Between a robot's elbow and its rolling forearm sits a greased gear stage. Design its case, 20 a year. Datum: forearm axis on the elbow's flat face, z toward the forearm.
- Elbow: M6 threads at (±73, ±47) and (±47, ±73), for screws from the forearm's side; 6 mm pins at (0, ±75), 8 proud.
- Motor on z = 0, axis at (46, 0): spigot 50 × 3, four M4 on a 70 circle at 45°, entering 6; 1.5 cord seal. Its pinion is 27 across and ends, with its screw, at z = 26.
- Wheel on the main axis: 69 across, z 12 to 20.
- Reducer beyond: spigot 122 × 4, 1.5 cord seal, sixteen M4 on a 136 circle from 11.25°, entering 8.
- A turning 24 mm tube passes through the middle; shaft seal 32 × 4.
- Grease inlet and outlet at the sides, for M6 screws.
- Bears 100 Nm bending, 90 Nm torque.

The case locates motor, wheel and reducer to each other, so I mill it from 6061 plate, with the bores that set the gears' centres in one block.

Depth adds up along z. The floor is 11 thick and the wheel runs 1 mm above it. The pinion's screw ends at 26 and the reducer's spigot begins at 27, so the case is 31 deep. The 122 bore for the spigot goes right down to the floor and clears the pinion's teeth by 1.5 mm. The pinion enters through a 29 mm hole.

Grease must stay in. The motor's threads are therefore blind, 7 deep, and their drill points stop 1.6 mm short of the chamber. Both spigots get a recess 1.15 deep that squeezes the 1.5 cord, and the shaft seal sits in the floor. A port on either side lets grease in and air out.

The outline is an octagon, 168 across, drawn round the eight screws with 11 mm corners.

Of the elbow's two pins, the one at (0, 75) enters a round 6.02 hole and locates the case. The one at (0, -75) enters a slot along y, 6.04 wide and 8 long, and only keeps the case from turning. A second round hole would leave about 0.01 of play, so the case would jam if its pitch of 150 differed from the elbow's by more than that; the slot gives 1 mm either way.

The part in build123d (millimetres):

```python
"""J4 gear case."""

import math
from typing import NamedTuple
from build123d import *

X, Y, Z = Vector(1, 0, 0), Vector(0, 1, 0), Vector(0, 0, 1)
FLIP = Rot(180, 0, 0)
PITCH = {3: 0.5, 4: 0.7, 5: 0.8, 6: 1, 8: 1.25, 10: 1.5, 12: 1.75, 16: 2}
CLEARANCE = {3: 3.4, 4: 4.5, 5: 5.5, 6: 6.6, 8: 9, 10: 11, 12: 13.5, 16: 17.5}
HEAD = {3: 5.5, 4: 7, 5: 8.5, 6: 10, 8: 13, 10: 16, 12: 18, 16: 24}  # ISO 4762
PRESS = 0.03
LEAD_IN = 0.5
POINT = 118


def face(x, y, z, normal=Z, across=None):
    """A place whose z is the normal."""
    return Plane((x, y, z), x_dir=across or (Y if abs(normal.X) > 0.5 else X), z_dir=normal).location


def ring(pcd, count, start=0.0):
    turns = [math.radians(start + 360 * k / count) for k in range(count)]
    return [(pcd / 2 * math.cos(a), pcd / 2 * math.sin(a)) for a in turns]


def row(pitch, count, x=0, y=0):
    return [(x, y + (k - (count - 1) / 2) * pitch) for k in range(count)]


def mirrored(corners):
    """The same outline or pattern, seen from its back."""
    return [(c[0], -c[1], *c[2:]) for c in corners[::-1]]


def wrap(corners):
    """For each corner circle of a convex outline: centre, radius and the angles between which the outline follows it."""
    if len(corners) == 1:
        return [(*corners[0], 0, math.pi), (*corners[0], math.pi, math.tau)]
    ways = [math.atan2(b[1] - a[1], b[0] - a[0]) - math.acos((a[2] - b[2]) / math.dist(a[:2], b[:2])) for a, b in zip(corners, corners[1:] + corners[:1])]
    return [(*c, ways[k - 1], ways[k - 1] + (ways[k] - ways[k - 1] + 1e-9) % math.tau - 1e-9) for k, c in enumerate(corners)]


CENTRE = [(0, 0)]


class Holes(NamedTuple):
    """Like holes, down from their mouths' face. kind: drill, tap, ream, flat (counterbore) or bore (seat with lead-in). cone: a countersink."""
    face: Location
    spots: list
    d: float
    depth: float
    kind: str = "drill"
    through: bool = False
    cone: float = 0

    @property
    def full(self):
        """The depth that the sizing tool reaches."""
        return self.depth + self.through * (2 * PITCH[self.d] + 0.2 if self.kind == "tap" else 0.6)

    @property
    def pilot(self):
        """Diameter and depth of the drilled hole."""
        if self.kind == "tap":
            return round(self.d - PITCH[self.d] + 0.01, 1), self.full + (0 if self.through else 2 * PITCH[self.d])
        if self.kind == "ream":
            return round(self.d - (0.5 if self.d > 13 else 0.2), 1), self.full + 0.52
        return self.d, self.full

    def back(self):
        """Through holes, made from their other end."""
        return self._replace(face=self.face * Pos(0, 0, -self.depth) * FLIP, spots=mirrored(self.spots))


class Pocket(NamedTuple):
    """A milled floor: all that stands on it inside the corner circles is taken away, up to height."""
    face: Location
    corners: list
    height: float


class Bolts(NamedTuple):
    """A screw pattern on each of its joint faces, whose z points to the heads. sink: depth of the counterbore."""
    faces: list
    spots: list
    m: int
    grip: float
    length: int
    sink: float = 0
    standard: str = "ISO4762"

    def seen(self, place, only):
        return [place.inverse() * f for f in (self.faces if only is None else [self.faces[only]])]

    def clear(self, place, only=None):
        """The holes of the clamped piece that stands at place."""
        mouths = [f * Pos(0, 0, self.grip + self.sink) for f in self.seen(place, only)]
        sunk = [Holes(f, self.spots, HEAD[self.m] + 1, self.sink, "flat") for f in mouths if self.sink]
        cone = 2.25 * self.m * (self.standard == "ISO10642")
        return sunk + [Holes(f, self.spots, CLEARANCE[self.m], self.grip + self.sink, "drill", True, cone) for f in mouths]

    def tapped(self, place, only=None, through=0):
        """The holes of the threaded piece that stands at place."""
        depth = through or math.ceil(self.length - self.grip + 1.5 * PITCH[self.m])
        return [Holes(f, self.spots, self.m, depth, "tap", bool(through)) for f in self.seen(place, only)]


class Dowels(NamedTuple):
    """ISO 2338 pins, pressed into the piece under the face: by half their length, or until they stand proud by so much."""
    face: Location
    spots: list
    d: int
    length: int
    proud: float = 0

    @property
    def sunk(self):
        return self.length - (self.proud or self.length / 2)

    def tight(self, place, through=0):
        return Holes(place.inverse() * self.face, self.spots, self.d - (PRESS if self.d > 12 else 0.02), through or self.sunk + 0.5, "ream", bool(through))

    def slip(self, place, through=0):
        return Holes(place.inverse() * self.face * FLIP, mirrored(self.spots), self.d + 0.02, through or self.length - self.sunk + 0.5, "ream", bool(through))

    def hole_and_slot(self, place):
        """For a pair of pins: a hole that locates the piece, and a slot along their line that clocks it."""
        holes = self.slip(place)
        first, second = (Vector(*s) for s in holes.spots)
        ends = [second + (second - first).normalized() * s for s in (-1, 1)]
        return [holes._replace(spots=holes.spots[:1]), Pocket(holes.face * Pos(0, 0, -holes.depth), [(e.X, e.Y, self.d / 2 + 0.02) for e in ends], holes.depth)]


class Gear(NamedTuple):
    module: float
    teeth: int
    z0: float
    z1: float

    @property
    def r(self):
        return self.module * self.teeth / 2

    @property
    def tip(self):
        return self.module * (self.teeth + 2)

    @property
    def backlash(self):
        return 0.05 + 0.02 * self.module  # room for the hardening, as the flanks are not ground


class Motor(NamedTuple):
    """An AC servo: flange face at z = 0, shaft toward +z, sockets toward +x."""
    frame: int
    stator: int
    brake: int
    cap: int
    spigot: int
    pcd: int
    m: int
    flange: int
    shaft: int
    reach: float
    key: int
    end_m: int
    watts: int
    torque: float
    grams: int


class Reducer(NamedTuple):
    """Its case flange lies on z = 0, its output looks to +z. Pairs are a diameter and the z at which it ends."""
    name: str
    ratio: float
    spigot: tuple
    flange: tuple
    body: tuple
    core: int
    output: tuple
    grams: int


def seat(place, d, depth, spots=CENTRE, through=False):
    return Holes(place, spots, d, depth, "bore", through)


SEAL_DEPTH = 1.15
MOTOR_60 = Motor(60, 58, 32, 20, 50, 70, 4, 6, 11, 19.5, 4, 4, 200, 0.64, 1300)
J4_REDUCER = Reducer("hollow strain wave reducer 32, 30:1, with input and crossed roller bearings", 30, (122, -4), (146, 12), (122, 30), 96, (126, 44), 3100)
WRIST_PINION, J4_WHEEL = Gear(1, 25, 0, 16), Gear(1, 67, 0, 8)
BEAM_UNDER = 1416
SEAT_STOCK = 0.5
PAD_T = 16 - SEAT_STOCK
RAIL_Z = BEAM_UNDER - PAD_T
BLOCK_H = 48
CARRIAGE_Y = -2420
BLOCK_Z = RAIL_Z - BLOCK_H
BASE_Z = BLOCK_Z - 30
J1_Y = 120  # this and the other places down to ELBOW set the elbow in the whole robot; they cancel out in the part
J2_OUT = 150
J2_DOWN = 245
UPPER_L = 740
ELBOW_OFFSET = 100
J2_POSE = 75
J3_POSE = 126
BASE = Pos(0, CARRIAGE_Y + J1_Y, BASE_Z) * FLIP  # z hangs down
SHOULDER_AT = BASE * Pos(J2_OUT, 0, J2_DOWN) * Rot(0, J2_POSE, 0)
ELBOW = SHOULDER_AT * Pos(0, 0, UPPER_L) * Rot(0, J3_POSE, 0)  # x along the forearm, y along the elbow's hinge


def motor_bolts(motor, place, length):
    return Bolts([place * FLIP], ring(motor.pcd, 4, 45), motor.m, motor.flange, length)


def seal_recess(motor, place):
    """Room round a motor's spigot for its O-ring."""
    return Pocket(place * Pos(0, 0, SEAL_DEPTH) * FLIP, [(0, 0, motor.spigot / 2 + 2)], SEAL_DEPTH)


CASING_FRONT = 115
J4_FACE = face(CASING_FRONT, 0, -ELBOW_OFFSET, X)
GEAR_CASE_AT = ELBOW * J4_FACE
GEAR_CASE_T = 31
GEAR_CASE_FLOOR = 11
J4_CENTRES = WRIST_PINION.r + J4_WHEEL.r
COLLAR_SPOTS = [(73, -47), (73, 47), (47, 73), (-47, 73), (-73, 47), (-73, -47), (-47, -73), (47, -73)]
COLLAR_SHAPE = [(x, y, 11) for x, y in COLLAR_SPOTS]
J4_UNIT = GEAR_CASE_AT * Pos(0, 0, GEAR_CASE_T)
J4_MOTOR_AT = GEAR_CASE_AT * Pos(J4_CENTRES, 0) * Rot(0, 0, -90)
J4_MOTOR_BOLTS, J4_MOTOR_THREAD = motor_bolts(MOTOR_60, J4_MOTOR_AT, 12), 7  # blind, so that the grease stays in
J4_CASE_BOLTS = Bolts([J4_UNIT], ring(136, 16, 11.25), 4, J4_REDUCER.flange[1], 20)
GEAR_CASE_DOWELS = Dowels(GEAR_CASE_AT, row(150, 2), 6, 16)
GEAR_CASE_SIDE = 84
J4_SEAL_D = 32
J4_SEAL_W = 4
J4_PORTS = Bolts([GEAR_CASE_AT * face(s * GEAR_CASE_SIDE, 0, 16, X * s) for s in (-1, 1)], CENTRE, 6, 0, 8, 0, "ISO7380")  # grease in and out
J4_PORT_CUTS = [*(Holes(f, CENTRE, 5, GEAR_CASE_SIDE - J4_REDUCER.spigot[0] / 2, "drill", True) for f in J4_PORTS.seen(GEAR_CASE_AT, None)), *J4_PORTS.tapped(GEAR_CASE_AT)]
GEAR_CASE_CUTS = [
    seat(Pos(0, 0, GEAR_CASE_T), J4_REDUCER.spigot[0], GEAR_CASE_T - GEAR_CASE_FLOOR), seat(FLIP, 26, GEAR_CASE_FLOOR, through=True),
    seat(Pos(J4_CENTRES, 0) * FLIP, MOTOR_60.spigot, 3.5), seat(Pos(J4_CENTRES, 0, 3.5) * FLIP, 29, GEAR_CASE_FLOOR - 3.5, through=True),
    Holes(FLIP, COLLAR_SPOTS, CLEARANCE[6], GEAR_CASE_T, "drill", True),
    *(h._replace(depth=J4_MOTOR_THREAD) for h in J4_MOTOR_BOLTS.tapped(GEAR_CASE_AT)),
    *J4_CASE_BOLTS.tapped(GEAR_CASE_AT), *GEAR_CASE_DOWELS.hole_and_slot(GEAR_CASE_AT), *J4_PORT_CUTS,
    seat(Pos(0, 0, GEAR_CASE_FLOOR), J4_SEAL_D, J4_SEAL_W), seal_recess(MOTOR_60, Pos(J4_CENTRES, 0)),
    Pocket(Pos(0, 0, GEAR_CASE_T - SEAL_DEPTH), [(0, 0, J4_REDUCER.spigot[0] / 2 + 2)], SEAL_DEPTH)]


def outline(corners, place=Pos()):
    """The face inside a line drawn tight round the corner circles."""
    points = [[(x + r * math.cos(t), y + r * math.sin(t)) for t in (a, (a + b) / 2, b)] for x, y, r, a, b in wrap(corners)]
    with BuildSketch() as sketch:
        if len(corners) == 1:
            with Locations(corners[0][:2]):
                Circle(corners[0][2])
        else:
            with BuildLine():
                for arc, following in zip(points, points[1:] + points[:1]):
                    ThreePointArc(*arc)
                    Line(arc[2], following[0])
            make_face()
    return place * sketch.face()


def spun(points, place=Pos()):
    """A body of revolution about z from (radius, z) or (radius, z, fillet) points."""
    with BuildPart() as part:
        with BuildSketch(Plane.XZ) as sketch:
            with BuildLine():
                Polyline(*[p[:2] for p in points], close=True)
            make_face()
            for p in (p for p in points if len(p) > 2):
                fillet(sketch.vertices().sort_by_distance((*p[:2], 0))[0], p[2])
        revolve(axis=Axis.Z)
    return place * part.part


def hole_shape(holes):
    r, (pilot, deep) = holes.d / 2, holes.pilot
    if holes.kind == "bore":
        return spun([(0, 0), (r + LEAD_IN, 0), (r, -LEAD_IN), (r, -holes.full), (0, -holes.full)])
    points = [(0, 0), (max(holes.cone / 2, r), 0), (r, min(r - holes.cone / 2, 0)), (r, -holes.full), (pilot / 2, -holes.full), (pilot / 2, -deep)]
    tip = 0 if holes.kind == "flat" else pilot / 2 / math.tan(math.radians(POINT / 2))
    return spun([*dict.fromkeys(points), (0, -deep - tip)])


def machine(cuts):
    """Cuts pockets and hole patterns into the part that is being built."""
    for cut in cuts:
        if isinstance(cut, Pocket):
            extrude(outline(cut.corners, cut.face), cut.height + 0.5, Plane(cut.face).z_dir, mode=Mode.SUBTRACT)
        else:
            shape = hole_shape(cut)
            with Locations(*[cut.face * Pos(*s) for s in cut.spots]):
                add(shape, mode=Mode.SUBTRACT)


def slab(corners, z0, z1, place=Pos(), mode=Mode.ADD):
    extrude(outline(corners, place * Pos(0, 0, z0)), z1 - z0, Plane(place).z_dir, mode=mode)


corners = COLLAR_SHAPE
thickness = GEAR_CASE_T
cuts = GEAR_CASE_CUTS

with BuildPart() as part:
    slab(corners, 0, thickness)
    machine(cuts)

result = part.part
```
